A four-jaw lathe chuck's body guides the jaws and houses their plunger. Depths run back from its front face.

- Four jaw slides at 90°: neck 34.96 mm wide; flanges 58 mm wide, 16.02 to 30.98 deep; a 26 mm pad below, to 33 deep. Their hooks' 16 mm necks reach 62 deep at 61 mm from the axis, and slope out to 71 mm at the pad, with an 8 mm fillet in the corner.
- Grip: 21.5 kN a jaw, 20 mm ahead of the face.
- Plunger: 127.98 mm diameter, with four 15 mm flutes on 133.4 mm that clear the mounting bolts; front stop at 27.5 deep; its 76 mm nose reaches 17.5.
- Rear plate: 169.98 mm spigot entering 5 mm, front face at 86 deep; M6 screws on 150 mm at 90°, 210° and 330° from a jaw.
- Four M12 mounting bolts on 133.4 mm, midway between jaws, heads sunk.
- Cover: 81.9 mm diameter, 6.3 thick, with a 58 mm sleeve; four M5 screws on 70 mm, also midway.
- Hoisted; adjustable balance; 235 mm across at most; 1,000 a year.

The guides take sliding and tipping loads, so I use 42CrMo4, hardened to 40 to 45 HRC and ground. The body is round, 210 x 91 mm, turned from forged bar.

Two T-guides cross the face, 35 mm wide at the neck and 60 mm below, under lips 16 mm thick. They run from rim to rim, so a T-cutter passes straight through. Pockets 20 mm wide reach a radius of 78 mm and give the hooks' necks room.

The plunger's bore is 128 mm. The 13 mm bolt holes on 133.4 mm would break 3.8 mm into it, and a drill wanders in a half-open hole. They are therefore drilled in solid metal before the cavity is bored to size, and opened to 14 mm slots beside it.

Four M8 holes in the face take balance weights. An M10 hole in the rim takes a lifting eye, and a second one opposite balances it.

The model, in build123d:

```python
"""Body."""

import math
from build123d import *

JAWS = 4
JAW_ANGLES = [k * 360 / JAWS for k in range(JAWS)]
BETWEEN = 45  # bolts, face holes and cover screws lie midway between the jaws
EDGE = 0.5  # broken edges
LEAD = 1
BODY_D, BODY_L, FRONT_CHAMFER, REAR_CHAMFER = 210, 91, 3, 2
RECESS_D, RECESS_DEEP = 170, 5  # the 8 inch power chuck's 170 H6 recess
CAVITY_D, CAVITY_Z, BODY_BORE = 128, -27.5, 60
POCKET_R, POCKET_W, POCKET_Z = 78, 20, -62  # room for the hooks' necks
GUIDE_NECK, GUIDE_W, LIP_Z, FLOOR_Z = 35, 60, -16, -31
CHANNEL_W, CHANNEL_DEEP = 28, 3
RING_MARKS, MARK_DEEP = (48.5, 82), 0.5  # radii of the vee grooves in the face
BOLT_PCD, BOLT_HOLE, BOLT_CBORE, BOLT_CBORE_DEEP = 133.4, 13, 20, 13  # ISO 702-1 A2-6; the four M12 bolts go in at the lathe
BOLT_SLOT = 14  # behind the guides each bolt hole opens into the cavity as a blunt-edged slot
FACE_PCD, FACE_M, FACE_DEEP, FACE_SINK = 176, 8, 16, 9.5
EYE_ANGLES, EYE_Z, EYE_M, EYE_DEEP, EYE_SINK = (135, 315), -40, 10, 20, 12  # for a lifting eye; the second balances it
PITCH_Z = 2  # pitch line of the serration on the jaws, above the chuck's face
TEE_TOP = -8.5  # from that line to the top of the T-slot in the jaws, level with the toes that run under the cover
TOE_GAP = 0.2  # between the cover and those toes
COVER_D, COVER_T = 82, -TEE_TOP - PITCH_Z - TOE_GAP
COVER_PCD = 70
COVER_M = 5
ADAPTER_PCD, ADAPTER_ANGLES, ADAPTER_M, ADAPTER_TAP = 150, (90, 210, 330), 6, 14
TAPS = {5: 0.8, 6: 1, 8: 1.25, 10: 1.5, 12: 1.75}  # coarse pitches
POINT = 118  # drill point
HANGING = (Align.CENTER, Align.CENTER, Align.MAX)


def polar(r, angle):
    return r * math.cos(math.radians(angle)), r * math.sin(math.radians(angle))


def circle_of(pcd, angles=tuple(a + BETWEEN for a in JAW_ANGLES)):
    return [polar(pcd / 2, a) for a in angles]


def radial(r, angle, z):
    """A plane on a rim, its normal pointing outward."""
    return Plane(origin=(*polar(r, angle), z), z_dir=(*polar(1, angle), 0))


def drilled_depth(m, thread):
    return thread + 3 * TAPS[m]


def tapped_hole(m, thread, sink=0, drilled=None):
    """Cutter for a blind tapped hole that runs down from z = 0: thread, core, drill point, countersink."""
    core, depth = round(m - TAPS[m], 1) / 2, drilled or drilled_depth(m, thread)
    tip = depth + core / math.tan(math.radians(POINT / 2))
    mouth = [(sink / 2, 0), (m / 2, (m - sink) / 2)] if sink else [(m / 2, 0)]
    with BuildPart(mode=Mode.PRIVATE) as hole:
        with BuildSketch(Plane.XZ):
            Polygon((0, 0), *mouth, (m / 2, -thread), (core, -thread), (core, -depth), (0, -tip), align=None)
        revolve(axis=Axis.Z)
    return hole.part


r, seat = BODY_D / 2, RECESS_DEEP - BODY_L
face_hole, eye_hole = tapped_hole(FACE_M, FACE_DEEP, FACE_SINK), tapped_hole(EYE_M, EYE_DEEP, EYE_SINK)
adapter_hole = tapped_hole(ADAPTER_M, ADAPTER_TAP)
with BuildPart() as body:
    with BuildSketch(Plane.XZ):
        Polygon((BODY_BORE / 2, -COVER_T), (BODY_BORE / 2, CAVITY_Z), (CAVITY_D / 2, CAVITY_Z), (CAVITY_D / 2, seat + LEAD),
                (CAVITY_D / 2 + LEAD, seat), (RECESS_D / 2, seat), (RECESS_D / 2, -BODY_L), (r - REAR_CHAMFER, -BODY_L),
                (r, REAR_CHAMFER - BODY_L), (r, -FRONT_CHAMFER), (r - FRONT_CHAMFER, 0), (COVER_D / 2, 0), (COVER_D / 2, -COVER_T), align=None)
        with Locations([(mark, 0) for mark in RING_MARKS]):
            RegularPolygon(MARK_DEEP, 4, mode=Mode.SUBTRACT)
    revolve(axis=Axis.Z)
    for plane in (Plane.YZ, Plane.XZ):  # two T-guides cross the face
        with BuildSketch(plane):
            with Locations((0, LIP_Z)):
                Rectangle(GUIDE_NECK, -LIP_Z, align=(Align.CENTER, Align.MIN))
            with Locations((0, FLOOR_Z)):
                Rectangle(GUIDE_W, LIP_Z - FLOOR_Z, align=(Align.CENTER, Align.MIN))
                Rectangle(CHANNEL_W, CHANNEL_DEEP, align=(Align.CENTER, Align.MAX))
            with Locations((GUIDE_NECK / 2, 0), (-GUIDE_NECK / 2, 0)):
                RegularPolygon(EDGE, 4)
        extrude(amount=r, both=True, mode=Mode.SUBTRACT)
    with BuildSketch(Plane.XY.offset(POCKET_Z)):
        SlotOverall(2 * POCKET_R, POCKET_W)
        SlotOverall(2 * POCKET_R, POCKET_W, rotation=90)
    extrude(amount=FLOOR_Z - POCKET_Z, mode=Mode.SUBTRACT)
    with Locations(circle_of(BOLT_PCD)):
        CounterBoreHole(BOLT_HOLE / 2, BOLT_CBORE / 2, BOLT_CBORE_DEEP)
        Cone(BOLT_CBORE / 2, BOLT_CBORE / 2 + EDGE, EDGE, align=HANGING, mode=Mode.SUBTRACT)
        with Locations((0, 0, -BOLT_CBORE_DEEP)):
            Cone(BOLT_HOLE / 2, BOLT_HOLE / 2 + EDGE, EDGE, align=HANGING, mode=Mode.SUBTRACT)
    with Locations([(x, y, CAVITY_Z) for x, y in circle_of(CAVITY_D)]):
        Cylinder(BOLT_SLOT / 2, BODY_L, align=HANGING, mode=Mode.SUBTRACT)
    with Locations(circle_of(COVER_PCD)):
        Hole(COVER_M / 2)
    with Locations(circle_of(FACE_PCD)):
        add(face_hole, mode=Mode.SUBTRACT)
    with Locations([radial(r, a, EYE_Z) for a in EYE_ANGLES]):
        add(eye_hole, mode=Mode.SUBTRACT)
    with Locations([Location((x, y, seat), (180, 0, 0)) for x, y in circle_of(ADAPTER_PCD, ADAPTER_ANGLES)]):
        add(adapter_hole, mode=Mode.SUBTRACT)

result = body.part
```
